In each drive wheel of a floor robot, this gear passes torque from a small pinion to the output wheel. Heights count from the gear plate's inner face.
- It turns on a fixed 2 mm steel pin, between thrust faces at 0.3 and 10.0 mm.
- Driven by an acetal pinion: module 0.7, 14 teeth, profile shift +0.3, 18.9 mm away, at heights 0.5 to 4.8 mm. Above it, on the same axis, turns a wheel of 11.8 mm tip radius.
- Drives an acetal wheel: module 0.8, 36 teeth, shift −0.3, 20 mm away, at heights 4.8 to 9.8 mm.
- Below that wheel its shaft is 9.6 mm across; the case wall is 15.8 mm from our pin.
- Output torque is 0.35 N m running, 0.7 N m peak.
- Greased, closed case; 120,000 a year.

The centre distances settle the teeth: 2 × 18.9 / 0.7 − 14 = 40 on the wheel, and 2 × 20 / 0.8 − 36 = 14 on the pinion, with opposite shifts to their mates. The wheel must pass beside the output shaft, so it lies low, from 0.5 to 4.3 mm. Its 14.5 mm tip radius clears that shaft by 0.7 mm. The pinion stands on it up to 9.8 mm, which leaves 0.4 mm of end play.

Both mates are acetal, so I use PA6, which runs better against acetal than acetal does against itself. At peak the pinion carries 0.7 / 0.0144 = 49 N on 5 mm of face, about 35 MPa at the root, and half that in running.

It is injection moulded, fed through the wheel's face. The free face is dished to a 2 mm web, close to the 1.9 mm rim, so that it shrinks evenly and stays round. The bore is 2.2 mm, with a small lead-in for the pin.

CAD program (CadQuery, mm):

```python
"""Third wheel gear."""

import math
import cadquery as cq


def polar(radius, angle):
    return radius * math.cos(math.radians(angle)), radius * math.sin(math.radians(angle))


PROFILE_SHIFT = 0.3
BACKLASH = 0.1
PIN_D = 2
PIN_PLAY = 0.2
WHEEL_STAGES = [(0.8, 36, 14), (0.7, 40, 14), (0.6, 38, 14), (0.5, 36, 12)]  # 59.8 to 1
LOW_WHEEL, HIGH_WHEEL = (0.5, 4.3), (4.8, 9.8)  # the two planes of gears in a wheel arm


def toothed(module, teeth, pinion, start, end):
    """20 degree involute teeth. A wheel has a tooth on +x and a pinion a gap, so that they mesh along x."""
    shift, slope, pitch_r = PROFILE_SHIFT * (1 if pinion else -1), math.radians(20), module * teeth / 2

    def involute(angle):
        return math.tan(angle) - angle

    def half(r):
        pressure = math.acos(min(pitch_r * math.cos(slope) / r, 1))
        thickness = (math.pi / 2 + 2 * shift * math.tan(slope) - BACKLASH) / teeth
        return math.degrees(thickness + involute(slope) - involute(pressure))

    radii = [pitch_r + module * (shift + step) for step in (-1.25, 0, 1)]
    outline = cq.Workplane("XY", origin=(0, 0, start))
    for k in range(teeth):
        middle = 360 / teeth * (k + pinion / 2)
        rising, falling = ([polar(r, middle + way * half(r)) for r in radii] for way in (-1, 1))
        outline = outline.lineTo(*rising[0]) if k else outline.moveTo(*rising[0])
        outline = (
            outline.threePointArc(rising[1], rising[2])
            .lineTo(*falling[2])
            .threePointArc(falling[1], falling[0])
        )
    return outline.close().extrude(end - start)


stage = WHEEL_STAGES[1]
wheel = LOW_WHEEL
pinion_stage = WHEEL_STAGES[0]
pinion = (LOW_WHEEL[1], HIGH_WHEEL[1])
bore = PIN_D + PIN_PLAY

module, teeth, _ = stage
pocket = (
    cq.Workplane("XY", origin=(0, 0, wheel[0]))
    .circle(module * (teeth - 8.5) / 2)
    .circle((bore + 3.4) / 2)
    .extrude(wheel[1] - wheel[0] - 2)
)

result = (
    toothed(module, teeth, False, *wheel)
    .cut(pocket)
    .union(toothed(pinion_stage[0], pinion_stage[2], True, *pinion))
    .faces(">Z")
    .workplane(origin=(0, 0, 0))
    .hole(bore)
    # Chamfer at the mouth of the bore
    .faces("<Z")
    .edges(cq.selectors.RadiusNthSelector(0))
    .chamfer(0.3)
)
```
